A disposable syringe slides from the rear into the open foot of a dispenser. A spring above its flange must hold it down on its seat against a 30 N filling pull.

Heights are from the seat, distances from the syringe's axis.

- Flange: 25 mm across, top at 4.5 mm. Two keepers limit its lift to 0.2 mm.
- The piston's stem, 16.9 mm across, passes through the spring.
- Pocket: front wall at 12.55 mm, sides at 13.6 mm, front corners rounded to a 5 mm radius, roof at 11.45 mm.
- The keepers' tops, at 10.85 mm, can prop the spring. They lie 6.5 to 8 mm to each side, flat from the front wall to 11 mm before the axis.
- A barb 3 mm wide hangs 0.4 mm from the roof, 10 mm before the axis.
- Side slots, 1 mm high under the roof and 14.4 mm out, run from 11 mm behind the axis to the open rear.
- The syringe first swings through 90° behind its seat, and its flange passes the spring's rear.
- Changed by hand; 4 to 40 °C, ethanol. 10,000 a year.

About 7 mm of height is free above the flange, and the middle must stay open for the piston. I use one stamped strip of 0.45 mm stainless spring steel: a yoke at the front and a bow down each side, 17.4 mm apart.

The yoke lies between roof and keepers and clicks in front of the barb. Ears at the rear slide in the side slots, so the bows can lengthen as they flatten.

The yoke's two outer corners are rounded to a 2 mm radius, which leaves 0.15 mm of clearance to the pocket's rounded corners. Left sharp, 13.3 mm out, they would foul the pocket by 0.13 mm and stop the yoke 0.34 mm short of its place, still under the barb.

Each bow is formed 0.65 mm lower than the flange's top. I estimate 38 N from this, but 0.1 mm of scatter costs 9 N. The worst case is then 29 N, just short of the pull, and the keepers hold the flange.

The rear legs slope at 27°, an easy ramp for the incoming flange. The front legs are steeper, 50°, which puts the lowest point within 1 mm of the axis.

Towards the rear the bows narrow from 4.6 to 1.6 mm, to let the flange swing between them. Stress then nears an estimated 1,000 MPa and needs testing. Bends have an inside radius of 2.7 mm, six thicknesses, so that the hard strip does not crack.

The part in OpenSCAD (millimetres):

```openscad
// Retaining spring. The origin is on the syringe's axis, 11 mm above the seat; the front is towards -X.
// FLANGE_Z and YOKE_Z are heights above the syringe's tip, from which the seat is at 116.

$fn = 96;

FLANGE_Z = 120.5;
STRIP = 0.45;
STRIP_BEND = 2.7;
YOKE_Z = 127;
YOKE_FRONT = 12.4;
YOKE_CORNER = 2;  // clears the pocket's rounded corners
THROAT = 8.7;
TAIL_THROAT = 11.7;
BOW_HALF = 13.3;
EAR_HALF = 14.2;
BOW_X = -9.6;
BOW_ANGLES = [50, 27];
BOW_TAPER = 10;
BOW_FOOT = 2.6;
EAR_L = 2;
BOW_PRELOAD = 0.65;  // the bows are drawn as they are formed; the flange lifts them so far
BOW_LEGS = [for (a = BOW_ANGLES)
    (YOKE_Z - FLANGE_Z + BOW_PRELOAD - (2 * STRIP_BEND + STRIP) * (1 - cos(a))) / sin(a)];

// Headings of the two legs of the bow
DOWN = -BOW_ANGLES[0];
UP = BOW_ANGLES[1];

function reversed(points) = [for (i = [len(points) - 1 : -1 : 0]) points[i]];

// An outline from the corners on one side of its first axis.
function whole(half) = concat(half, [for (p = reversed(half)) [p.x, -p.y]]);

// The end of a straight from p, and of a bend from p, along the middle of the strip.
function ahead(p, heading, length) = p + length * [cos(heading), sin(heading)];
function turn(p, from, to) =
    p + sign(to - from) * (STRIP_BEND + STRIP / 2) * [sin(to) - sin(from), cos(from) - cos(to)];

// A bend's points, at a distance d to the left of the middle of the strip.
function bend(p, from, to, d) =
    let (n = ceil(abs(to - from) / 360 * $fn))
    [for (i = [0 : n])
        let (a = from + (to - from) * i / n)
        turn(p, from, a) + d * [-sin(a), cos(a)]];

// Start and end of each straight after the first bend
bow_start = [BOW_X, STRIP / 2];
down_start = turn(bow_start, 0, DOWN);
down_end = ahead(down_start, DOWN, BOW_LEGS[0]);
up_start = turn(down_end, DOWN, UP);
up_end = ahead(up_start, UP, BOW_LEGS[1]);
foot_start = turn(up_end, UP, 0);
foot_end = ahead(foot_start, 0, BOW_FOOT);

function side(d) = concat(
    [[-YOKE_FRONT, STRIP / 2 + d]],
    bend(bow_start, 0, DOWN, d),
    bend(down_end, DOWN, UP, d),
    bend(up_end, UP, 0, d),
    [foot_end + [0, d]]
);

wide = up_start.x;
narrow = ahead(up_start, UP, BOW_TAPER).x;
end = foot_end.x;
// The yoke's rounded outer corner, from its slanted end to the bow's side
slant = atan2(BOW_HALF - THROAT, YOKE_FRONT + BOW_X);
corner_middle = [BOW_X + YOKE_CORNER * tan(slant / 2), BOW_HALF - YOKE_CORNER];
corner = [for (i = [0 : 16])
    let (a = slant * (1 - i / 16))
    corner_middle + YOKE_CORNER * [-sin(a), cos(a)]];

plan = concat([[-YOKE_FRONT, THROAT]], corner, [
    [end - EAR_L, BOW_HALF], [end - EAR_L, 15], [end + 1, 15],  // the ears slide in the foot's slots
    [end + 1, TAIL_THROAT], [narrow, TAIL_THROAT], [wide, THROAT], [BOW_X - STRIP, THROAT]
]);

// An outline drawn out to both sides of its plane.
module prism(points, half) {
    linear_extrude(height = 2 * half, center = true)
        polygon(points);
}

module spring() {
    intersection() {
        rotate([90, 0, 0])
            prism(concat(side(-STRIP / 2), reversed(side(STRIP / 2))), EAR_HALF);
        translate([0, 0, 1])
            prism(whole(plan), 10);
    }
}

spring();
```
